- Keeps dust in a small robot's bin; air rises through it, then goes down a central pipe to the blower.
- Datum: robot's centre, x and y.
- Bin's mouth: x −14 to 80, y ±64; corners 10.6, but 22.6 at the +x, +y corner. Inside it runs a ledge 1.4 wide.
- Clean-air pipe: at (40, 0), bore about 27.4, outside about 30.2, top level with the ledge.
- A stiff grid of the same outline lies on top, its underside 1.05 above the ledge; the cloth is fixed to it.
- Flow 1.3 l/s, with about 400 Pa for the whole air path.
- The user knocks it clean.
- 200,000 a year, plus spares.

The blower is weak, so the cloth uses the bin's whole mouth and is made of lofty polyester felt, which passes air easily and can be knocked out. A pleated cartridge would hold more dust but needs a frame and more height.

The felt is 1.5 thick. Between ledge and grid it has 1.05, so its edge is squeezed by 0.45 and becomes the gasket; no separate seal is needed. The same happens on the end of the clean-air pipe, round a hole of 27.4.

The outline stays 0.3 inside the mouth, so the cloth drops in without curling up at the wall and still covers 1.1 of the ledge. It keeps the one large corner, so it lines up with the grid and can't go in turned round.

One stroke of a steel-rule die cuts outline and hole.

CAD program (build123d, mm):

```python
"""Filter cloth."""

from functools import cache
from build123d import *

THIN = 1.4
DRAFT = 1
END_PLAY = 0.3
FAN_X = 40
INLET_D = 28
BIN = (-15.4, 81.4, -65.4, 65.4)
BIN_CORNER_R = 12
BIN_KEY_R = 24
FILTER_THICK = 1.5
FILTER_HOLE_D = INLET_D - 0.6
ADD = Mode.ADD
CUT = Mode.SUBTRACT
CENTRE = [(0, 0)]


def circles(d, points=CENTRE):
    with BuildSketch() as sketch, Locations(*points):
        Circle(d / 2)
    return sketch.sketch


def profile(points, plane=Plane.XZ, fillets=()):
    """A closed outline; fillets are (index of the corner, radius)."""
    with BuildSketch(plane) as sketch:
        Polygon(*points, align=None)
        for k, r in fillets:
            fillet(sketch.vertices().sort_by_distance(Vector(*points[k]))[0], r)
    return sketch.sketch


def prism(sketch, z0, z1, angle=DRAFT, r=0):
    """The sketch at z0, drawn to z1 and narrowing on the way by the draft angle; r rounds the edge at z1."""
    with BuildPart() as body:
        extrude(Pos(Z=z0) * sketch, abs(z1 - z0), dir=(0, 0, z1 - z0))
        if angle:
            sides = [f for f in body.faces() if abs(f.normal_at().Z) < 0.5]
            draft(sides, Plane((0, 0, z0), z_dir=(0, 0, z1 - z0)), angle)
        if r:
            fillet(body.faces().sort_by(Axis.Z, reverse=z1 > z0)[0].edges(), r)
    return body.part


def pad(sketch, z0, z1, angle=DRAFT, mode=ADD, r=0):
    add([solid for face in sketch.faces() for solid in prism(face, z0, z1, angle, r).solids()], mode=mode)


def bin_corners(grow=0):
    """One corner is rounder than the others, so that bin, filter and bin lid each fit one way only."""
    x0, x1, y0, y1 = BIN[0] - grow, BIN[1] + grow, BIN[2] - grow, BIN[3] + grow
    return [(x0, y0, BIN_CORNER_R + grow), (x1, y0, BIN_CORNER_R + grow), (x1, y1, BIN_KEY_R + grow), (x0, y1, BIN_CORNER_R + grow)]


def bin_outline(grow=0):
    corners = bin_corners(grow)
    return profile([(x, y) for x, y, _ in corners], Plane.XY, [(k, r) for k, (_, _, r) in enumerate(corners)])


def filter_outline():
    with BuildSketch() as sketch:
        add(bin_outline(-THIN - END_PLAY))
        add(circles(FILTER_HOLE_D, [(FAN_X, 0)]), mode=CUT)
    return sketch.sketch


@cache
def make_filter_cloth():
    with BuildPart() as cloth:
        pad(filter_outline(), 0, FILTER_THICK, 0)
    return cloth.part


result = make_filter_cloth()
```
